- Turns with a robot's column and strikes the stop that ends its swing.
- It hangs under the rim of a bought reducer. Datum: the swing axis and the rim's underside.
- Rim: 488 mm diameter, with 18 notches, one every 20°, each 42 wide, 20 deep and 38 high, open below and outwards. Midway between them are holes for M16 screws on a 452 mm circle.
- Below the rim the reducer's body is 400 mm in diameter.
- The stop is met at a radius of 280 mm, 10 mm below the rim, with 168 kN, from either side.
- Free space: out to radius 307, from the rim to 25 mm below it; out to radius 250, to 60 mm below it, which leaves room for screw heads.
- It must survive the hit; only the stop is renewed.
- 1,500 a year.

At the rim's notches the hit grows to 168 × 280/234 = 201 kN. Four M16 screws hold by friction only about 4 × 130 kN × 0.12 = 62 kN, so they would slip and then shear. Three tenons take the force instead. Each is 19.8 by 41.8 mm and stands 20 mm up into a notch with 0.1 mm of play per side. Shared, the shear is 81 MPa; if one tenon bears first, it stays under 250. The screws only hold the dog up.

The nose is 36 mm wide with a round end, and runs into the plate in 20 mm hollows. Its weakest section, near radius 257, is 38.5 mm wide and bends at 6 × 168 kN × 23 mm/(20 × 38.5²) = about 780 MPa. Mild steel would fold, so the dog is wear steel of 450 HB, which yields at about 1,200 and needs no heat treatment.

The blank is plasma-cut from 40 mm plate and milled down to 20 round the tenons, so they are one piece with it.

The model, in OpenSCAD:

```openscad
// Stop dog. Z is the swing axis, pointing up; Z = 0 is the dog's underside, 20 mm below the rim's. The nose points to +X.

$fn = 360;
EPS = 0.01;

LEAD = 0.5;
CLEAR_M16 = 17.5;

FLANGE_D = 488;
CASE_PCD = 452;
CASE_COUNT = 18;
A1_NOTCH = [20, 42]; // deep, wide

function polar(r, angle) = [r * cos(angle), r * sin(angle)];

DOG_R = 302;
DOG_HOLES = [for (angle = [30, 10, -10, -30]) polar(CASE_PCD / 2, angle)];
// Circles [x, y, r] in counter-clockwise order
DOG_SHAPE = [
    [DOG_R - 18, 0, 18],
    [264, 38, -20],
    [0, 0, 246],
    [DOG_HOLES[0].x, DOG_HOLES[0].y, 21],
    [0, 0, -204],
    [DOG_HOLES[3].x, DOG_HOLES[3].y, 21],
    [0, 0, 246],
    [264, -38, -20]
];
DOG_T = 20;
TENON_H = 20;
TENON_PLAY = 0.1;
TENON_R = FLANGE_D / 2;
TENON_CORNER_R = 2;

// The outline that wraps circles [x, y, r] counter-clockwise; a negative r is a hollow curve.
function belt(circles) =
    let (
        n = len(circles),
        normals = [
            for (k = [0 : n - 1])
                let (a = circles[k], b = circles[(k + 1) % n], dx = b.x - a.x, dy = b.y - a.y)
                atan2(dy, dx) - acos((a[2] - b[2]) / norm([dx, dy]))
        ]
    )
    [
        for (k = [0 : n - 1])
            let (
                c = circles[k],
                start = normals[(k + n - 1) % n],
                sweep = normals[k] - start,
                turn = sweep - 360 * floor(sweep / 360) - (c[2] < 0 ? 360 : 0),
                steps = max(1, ceil(abs(turn) * $fn / 360))
            )
            for (i = [0 : steps])
                [c.x, c.y] + polar(c[2], start + turn * i / steps)
    ];

// A tenon with rounded corners and a chamfered top
module tenon() {
    r = TENON_CORNER_R - TENON_PLAY;
    hull()
        for (x = [TENON_R - A1_NOTCH[0] + TENON_CORNER_R, TENON_R - TENON_CORNER_R],
             y = [-1, 1] * (A1_NOTCH[1] / 2 - TENON_CORNER_R))
            translate([x, y, DOG_T - EPS]) {
                cylinder(r = r, h = TENON_H - LEAD + EPS);
                translate([0, 0, TENON_H - LEAD + EPS])
                    cylinder(r1 = r, r2 = r - LEAD, h = LEAD);
            }
}

difference() {
    union() {
        linear_extrude(DOG_T)
            polygon(belt(DOG_SHAPE));
        for (k = [-1 : 1])
            rotate(k * 360 / CASE_COUNT)
                tenon();
    }
    for (p = DOG_HOLES)
        translate([p.x, p.y, -1])
            cylinder(d = CLEAR_M16, h = DOG_T + 2);
}
```
